- Closes the motor room of a robot joint and holds the shaft's rear bearing.
- Datum: the housing's seat, z toward the cap; angles round the axis.
- Housing: bore 76 below the seat, 98 above it. M4 threads on an 87 mm circle at 60°, 180° and 300°.
- Bearing 6805 (37 × 7): z −1.5 to 5.5. A 1.5 mm wave spring presses on its outer ring. The inner ring is Ø28.8 and turns.
- On the face at z 9: three M3 pillars on an 84 mm circle at 30°, 150° and 270°. A brake solenoid at 105°, with two M2.5 screws 27 mm out and 8 to each side; its pin takes 110 N.
- A Ø4 motor lead, with its plug already on, passes at 222°, 31 mm out.
- A cable harness passes at 0°, beyond 42.7 mm.
- Needed: 450 a year.

The bearing has to run true to the housing, so bearing seat and pilot are turned together in 6061. The pilot enters the 76 mm bore by 2.5 mm with 0.01 mm of play. The Ø37.02 seat lets the outer ring slide under its spring until retaining compound sets.

A 2 mm web with a 30 mm bore backs the spring and clears the turning inner ring. The disc is 9 mm thick, which brings its face to the solenoid's height and gives the M3 and M2.5 threads plenty of depth.

The rim is Ø97, except for a flat 40 mm from the axis, where the harness passes with 2.7 mm to spare. A closed hole would not let the motor's plug through. The lead therefore has an 8 mm hole that opens to the rim by a 5 mm slot: it slips in sideways, and a slit bush then guards it from the edges.

The part in FreeCAD (millimetres):

```python
"""Large end shield. The housing's seat lies at z = 27 here."""

import math
import FreeCAD as App
import Part
from FreeCAD import Vector

cap = 84
room = 98
stator = 76
lip = 32
bearing_seat, bearing_width = 37, 7
shoulder, shield, shield_pilot = 27, 9, 2.5
rear_bearing, spring = 25.5, 1.5
shield_circle, shield_screw, shield_flat = 87, (4, 16), 40
lead_circle, lead_hole, motor_lead = 62, 8, 4
star = 40
pillar_circle = 84

LEAD_IN = 0.5
GEAR_PLAY = 0.01
SHIELD_ANGLES = (60, 180, 300)
PILLAR_ANGLES = (30, 150, 270)
SOLENOID_ANGLE, LEAD_ANGLE = 105, 222
SOLENOID = dict(length=15, ears=16, gap=1.5, screw=(2.5, 6))
CLEARANCE = {2.5: 2.9, 3: 3.4, 4: 4.5, 5: 5.5, 6: 6.6, 8: 9}
UP, DOWN = Vector(0, 0, 1), Vector(0, 0, -1)

shield_top = shoulder + shield
solenoid = star / 2 + SOLENOID["gap"]  # the solenoid's front face


def polar(d, angle, z=0):
    return Vector(d / 2 * math.cos(math.radians(angle)), d / 2 * math.sin(math.radians(angle)), z)


def drilled(at, d):
    """A hole from the shield's top through its whole thickness."""
    return Part.makeCylinder(d / 2, shield + shield_pilot + 1, at + UP * 0.5, DOWN)


def shield_profile():
    """The half section of the shield, to revolve about Z."""
    low, floor, pilot = shoulder - shield_pilot, rear_bearing + bearing_width + spring, (stator - GEAR_PLAY) / 2
    seat = bearing_seat / 2 + 0.01  # H7: the ring slides under its wave spring until the retaining compound sets
    rim = room / 2 - 0.5
    points = [
        (seat, low + LEAD_IN), (seat + LEAD_IN, low),
        (pilot - LEAD_IN, low), (pilot, low + LEAD_IN),
        (pilot, shoulder), (rim, shoulder),
        (rim, shield_top - 0.3), (rim - 0.3, shield_top),
        (lip / 2 - 1, shield_top), (lip / 2 - 1, floor), (seat, floor),
    ]
    return Part.Face(Part.makePolygon([Vector(r, 0, z) for r, z in points + points[:1]]))


def solenoid_screws():
    turn = App.Rotation(UP, SOLENOID_ANGLE)
    return [
        turn.multVec(Vector(solenoid + SOLENOID["length"] / 2 - 2, side * SOLENOID["ears"] / 2, shield_top))
        for side in (1, -1)
    ]


def lead_slot():
    """Open to the rim, so that the motor's lead goes in from the side with its plug on."""
    width = motor_lead + 1
    slot = Part.makeBox(room - lead_circle / 2, width, cap, Vector(lead_circle / 2, -width / 2, 0))
    return slot.rotated(Vector(0, 0, 0), UP, LEAD_ANGLE)


def shield_holes():
    return [
        *[drilled(polar(shield_circle, a, shield_top), CLEARANCE[shield_screw[0]]) for a in SHIELD_ANGLES],
        *[drilled(polar(pillar_circle, a, shield_top), 3) for a in PILLAR_ANGLES],
        *[drilled(at, SOLENOID["screw"][0]) for at in solenoid_screws()],
    ]


body = shield_profile().revolve(Vector(0, 0, 0), UP, 360)
body = body.cut(Part.makeBox(room - shield_flat, 2 * room, cap, Vector(shield_flat, -room, 0)))  # the harness passes this flat
body = body.cut(lead_slot())
body = body.cut([drilled(polar(lead_circle, LEAD_ANGLE, shield_top), lead_hole), *shield_holes()])

result = body.removeSplitter()
Part.show(result)
```
